This is the iron of an induction motor's rotor. It carries the field, holds the conducting cage and passes the torque to the shaft.

- Stator round it: bore 80 mm, 110 mm long, 36 slots, four poles. Keep 0.3 mm of radial gap.
- Shaft through it: a ground seat of 33.06 mm diameter, 112 mm long, without a key
- Cage: 28 aluminium bars, cast in place through the core, joined at both ends by rings from radius 20.5 to 39.2 mm
- Torque: 10.2 N m rated, 24 N m peak, at about 1,400 rpm

The pull between stator and rotor slots should not make the torque pulse. The volume is 50,000 a year.

Stamped 0.5 mm sheets of M400-50A, interlocked into a 110 mm stack, suit both the flux and the volume.

The 28 slots are closed: 0.8 mm of steel remains outside each, so the core is its own mould when the aluminium goes in. Each slot tapers from a 2.2 mm radius outside to 0.9 mm inside, which leaves teeth of nearly even width, about 3.8 mm. Each sheet is turned slightly on the last, 10 degrees over the length. That is one stator slot pitch, so a bar never faces a slot mouth along its whole length.

The bore is 33 mm, 0.06 tight, and is shrunk on. The 7.8 mm ring inside the slots alone gives about 100 MPa of pressure. With friction of 0.1, the torque it holds is 0.1 x 100 x π x 33² x 110 / 2, over 1,000 N m, so no key is needed.

The outside is ground to 79.4 mm, for the 0.3 mm gap.

CAD program (CadQuery, mm):

```python
"""Rotor core."""

from math import sqrt
import cadquery as cq

CORE_L = 110
STATOR_BORE = 80
AIR_GAP = 0.3
BARS, SKEW, BAR_OUT, BAR_IN = 28, 10, (36.7, 2.2), (25.2, 0.9)  # place and radius of a bar's two rounds
ROTOR_D = STATOR_BORE - 2 * AIR_GAP
ROTOR_BORE = 33


def rotor_bars():
    """The skewed bars, which fill the rotor's slots."""
    (outer, r1), (inner, r2) = BAR_OUT, BAR_IN
    lean = (r1 - r2) / (outer - inner)
    wide, narrow = [(x - r * lean, r * sqrt(1 - lean**2)) for x, r in (BAR_OUT, BAR_IN)]
    bar = (
        cq.Workplane("XY")
        .moveTo(*narrow)
        .lineTo(*wide)
        .threePointArc((outer + r1, 0), (wide[0], -wide[1]))
        .lineTo(narrow[0], -narrow[1])
        .threePointArc((inner - r2, 0), narrow)
        .close()
        .twistExtrude(CORE_L, SKEW)
    )
    return cq.Workplane("XY").polarArray(0, 0, 360, BARS).eachpoint(bar.val())


stock = 0

core = (
    cq.Workplane("XY")
    .circle(ROTOR_D / 2 + stock)
    .circle(ROTOR_BORE / 2 - stock)
    .extrude(CORE_L)
    .cut(rotor_bars())
)

result = core
```
